The tail of a two-legged walking toy completes its profile and props it if it rocks backward. Take the motor shaft as datum: the tail starts from the rear face of a cross-piece, 26.25 mm behind the shaft and with its centre 6.5 mm above it, measured along and square to the body. The cross-piece is 24 mm high and 2.5 mm thick, with a central slot of 7.8 by 2.4 mm and, at top and bottom, open notches 2.4 mm wide that start 9 mm from its centre. In walking the body tilts nose up by as much as 45 degrees with the shaft 75 mm above the table, and the tail must not drag then. The toy weighs up to 1.5 N. There is room for 115 mm behind the cross-piece, and 20,000 are needed a year, fitted by hand without glue.

With the body at 45 degrees a straight tail would run into the table, so this one curves up. It reaches 103 mm back and its tip rises 36 mm above the root's centre. At the steepest tilt its lowest part is still about 4 mm off the table: clear in a normal step, but near enough to catch the toy soon when it rocks back.

I cut it by laser from 2.5 mm plywood, set on edge, so that the propping force bends it in its deep direction. It is 24 mm deep at the root, where the lever is longest, and tapers toward a rounded tip.

The root has an 8 mm tenon for the 7.8 mm slot, long enough to pass 1 mm through, and two 3.1 mm lugs for the notches. The slot and notches are 0.1 mm narrower than the sheet and stop it from wagging.

The model, in build123d:

```python
"""Tail. Origin in the middle of the cross-piece's rear face, 26.25 behind the motor shaft and 6.5 above it; x forward, y up, z across the body."""

from build123d import *

T = 2.5  # basswood plywood; the slots follow it, so it is set to each batch's measured thickness
GRIP = 0.2  # every slot is this much shorter than its tab: twice the laser's scatter
LEAD = 0.4  # lead-in on the corners of tabs
TAB = 8
BULKHEAD_H, BULKHEAD_NOTCH = 24, 3
TENON_L = T + 1  # through the cross-piece and 1 beyond


def outline(*runs):
    """A closed outline. Each run goes on from the last one's end: one point is a line, two an arc, more a spline."""
    with BuildSketch() as sketch:
        with BuildLine():
            start = runs[-1][-1]
            for run in runs:
                {1: Line, 2: ThreePointArc}.get(len(run), Spline)(start, *run)
                start = run[-1]
        make_face()
    return sketch.sketch


def tab(width, length=T):
    """A tab that stands on the origin and points along y, with its lead-in."""
    with BuildSketch() as sketch:
        Rectangle(width, length, align=(Align.CENTER, Align.MIN))
        chamfer(sketch.vertices().group_by(Axis.Y)[-1], LEAD)
    return sketch.sketch


def root(way):
    """The tenon and two lugs by which the tail holds in the bulkhead, which is the cross-piece; way is +1 or -1 along x."""
    with BuildSketch() as sketch:
        add(tab(TAB, TENON_L), rotation=-90 * way)
        with GridLocations(0, BULKHEAD_H - BULKHEAD_NOTCH - GRIP / 2, 1, 2):
            add(tab(BULKHEAD_NOTCH + GRIP / 2), rotation=-90 * way)
    return sketch.sketch


half = BULKHEAD_H / 2
with BuildPart() as tail:
    with BuildSketch():
        add(outline(
            [(-10, 12.5), (-21, 13.3), (-35, 13), (-54, 11.3), (-68.5, 10.8), (-78.5, 12.5), (-87, 15.7), (-94, 21), (-98.5, 26.7), (-101, 32.5), (-101.8, 35.2)],
            [(-102.6, 35.9), (-103.3, 35.2)],
            [(-103, 31), (-101.5, 25.3), (-98.7, 19.4), (-95.8, 15.2), (-91, 10.4), (-84, 6), (-71.5, 2.2), (-46.5, -2.4), (-14, -8.7), (0, -half)],
            [(0, half)]))
        add(root(1))
    extrude(amount=T / 2, both=True)

result = tail.part
```
